Each propeller blade of a small drone swings on one fastener, which must be fully tight while the blade stays free. With eight on every drone we need 1.6 million a year. It goes into the motor's bell, whose top is z = 0: an M1.6 thread through a 2 mm plate, the first 0.4 mm bored plain to 1.7.

The blade's eye lies on the bell. It has a 2.4 mm bore through a floor 3.3 thick, then a recess 3.9 across up to z = 4.7, which nothing should stand above. At 10,000 rpm the blade pulls sideways with 23 N, and the rotor shakes. Owners change broken blades themselves with one small key.

Tight yet free means a shoulder. It is 2.2 mm across and 3.5 mm high, seats on the bell round the plain mouth, and leaves the 3.3 mm eye 0.2 mm of end play. The 3.6 mm head fills the recess up to z = 4.7 and has a 1.5 mm hex socket, 0.9 mm deep.

At 1.6 million a year it is cold headed from C10C wire with a rolled thread, which wastes almost no steel, then nickel plated against rust.

The blade's 23 N acts about 1.65 mm above the bell, so it bends the screw with 38 N·mm. In the shoulder that is 36 MPa. If the screw works loose, the 1.17 mm thread core takes it alone, with 0.4 mm more lever, at about 300 MPa and fluctuating as the rotor shakes. So it must stay clamped, and it is supplied with a patch of thread-locker. The patch locks fully only once, and a used screw may work loose and throw its blade: every spare blade comes with a new screw, and a note to throw the old one away and let the new one set for a day before flying. The thread is 2 mm long and engages 1.6 mm, over four turns.

The model, in CadQuery:

```python
"""Blade screw. M1.6 shoulder screw: the shoulder seats on the bell and leaves the blade free."""

import math

import cadquery as cq

END_PLAY = 0.2
EYE_H = 4.7
EYE_FLOOR = 3.3
BLADE_SCREW = (3.6, 1.2, 2.2, 2)  # head, its height, shoulder, thread length

# The thread comes with a patch of thread-locker, good for one fitting: every spare blade brings a new screw
BLADE_SCREW_PROFILE = [
    (0, -BLADE_SCREW[3]), (0.6, -BLADE_SCREW[3]), (0.8, 0.2 - BLADE_SCREW[3]), (0.8, 0), (BLADE_SCREW[2] / 2, 0), (BLADE_SCREW[2] / 2, EYE_FLOOR + END_PLAY),
    (BLADE_SCREW[0] / 2, EYE_FLOOR + END_PLAY), (BLADE_SCREW[0] / 2, EYE_H - 0.3), (BLADE_SCREW[0] / 2 - 0.3, EYE_H), (0, EYE_H),
]
SOCKET_AF, SOCKET_DEPTH = 1.5, 0.9

screw = (
    cq.Workplane("XZ")
    .polyline(BLADE_SCREW_PROFILE)
    .close()
    .revolve(360, (0, 0, 0), (0, 1, 0))
)
socket = (
    cq.Workplane("XY", origin=(0, 0, EYE_H))
    .polygon(6, SOCKET_AF / math.cos(math.pi / 6))
    .extrude(-SOCKET_DEPTH)
)

result = screw.cut(socket)
```
